One shaft design should serve twice in each 10 kV switch: once to drive the main blades, once to swing the earthing blades.

Distances run from the middle of the switch frame.
- Bushes: bore 25, inner ends at 274 to front and rear. The shaft enters sideways, through slots 25.4 wide in the frame.
- Between the bushes: a loose crank with a 28.25 bore, or blades hollowed to 28.
- Front: the shaft passes a panel whose outer face is at 383. A handle plate 6 thick has its back at 384. It is driven by two flats 12 apart and kept on by an M8 x 12 screw with a 30 mm washer.
- Rear: a 16 mm spring arm crosses the shaft at 304, parallel to the flats. The spring sweeps past at 325.

A hand puts up to 250 N on the handle, 510 out. Damp, unheated room. We use 720 a year.

The bores along it set the diameters: 28 mm in the middle for crank and blades, 25 mm at both ends for the bushes. The journals are turned 0.08 mm under, and also pass the 25.4 mm slots. Their shoulders stand 273.7 mm from the middle, which leaves 0.3 mm at each bush, so the shaft is located endwise but can't bind.

The front end carries a tang 12 mm thick and 5.5 mm long. It stops 0.5 mm short of the handle's face, so the screw's washer bears on the handle. The M8 thread is 16 mm deep.

A full pull gives 250 N x 510 mm = 128 N·m. On so short a tang that presses the edges of the flats with about 290 MPa, which is why the steel is S355.

At the rear a 16.1 mm cross hole takes the spring arm, in line with the tang. The shaft ends at 321 mm, 4 mm clear of the spring.

Turning comes first, then the flats are milled and the holes drilled in a jig. It is zinc plated before anything is welded or brazed to it, with those places masked.

CAD program (CadQuery, mm):

```python
"""Switch shaft. The tang at its front end lies along x, as the hole for the toggle arm does."""

import cadquery as cq

FRONT_Y = 180
FRONT_T = 3
POLE_Y = 560
CHEEK_Y = 290
SHAFT_D = 28
JOURNAL_D = 25
TANG = 12
BUSH_L = 16
TOGGLE_D = 16
TOGGLE_Y = 304
FACE_Y = FRONT_Y - FRONT_T - POLE_Y  # the outside of the cubicle's front
SECTOR_T = 6
SIDES = (-1, 1)

SECTOR_Y = FACE_Y - 1  # the back of a handle's sector
SHAFT_ENDS = (SECTOR_Y - SECTOR_T + 0.5, TOGGLE_Y + 17)
SHOULDER_Y, JOURNAL_PLAY = CHEEK_Y - BUSH_L - 0.3, 0.08


def shaft(tip, tail):
    r, body = (JOURNAL_D - JOURNAL_PLAY) / 2, SHAFT_D / 2
    points = [
        (0, tip),
        (r - 0.5, tip),
        (r, tip + 0.5),
        (r, -SHOULDER_Y),
        (body, -SHOULDER_Y),
        (body, SHOULDER_Y),
        (r, SHOULDER_Y),
        (r, tail - 0.5),
        (r - 0.5, tail),
        (0, tail),
    ]
    return cq.Workplane("XY").polyline(points).close().revolve(360, (0, 0, 0), (0, 1, 0))


tip, body = SHAFT_ENDS[0], SHAFT_D / 2
front = cq.Workplane("XZ", origin=(0, tip, 0))

flats = (
    front.pushPoints([(0, s * (body + TANG / 2) / 2) for s in SIDES])
    .rect(2 * body, body - TANG / 2)
    .extrude(tip - SECTOR_Y)
)
toggle_hole = (
    cq.Workplane("YZ", origin=(0, TOGGLE_Y, 0))
    .circle((TOGGLE_D + 0.1) / 2)
    .extrude(body, both=True)
)

result = (
    shaft(*SHAFT_ENDS)
    .cut(flats)
    .cut(front.circle(8 / 2).extrude(-16))
    .cut(front.circle(6.8 / 2).extrude(-21))
    .cut(toggle_hole)
)
```
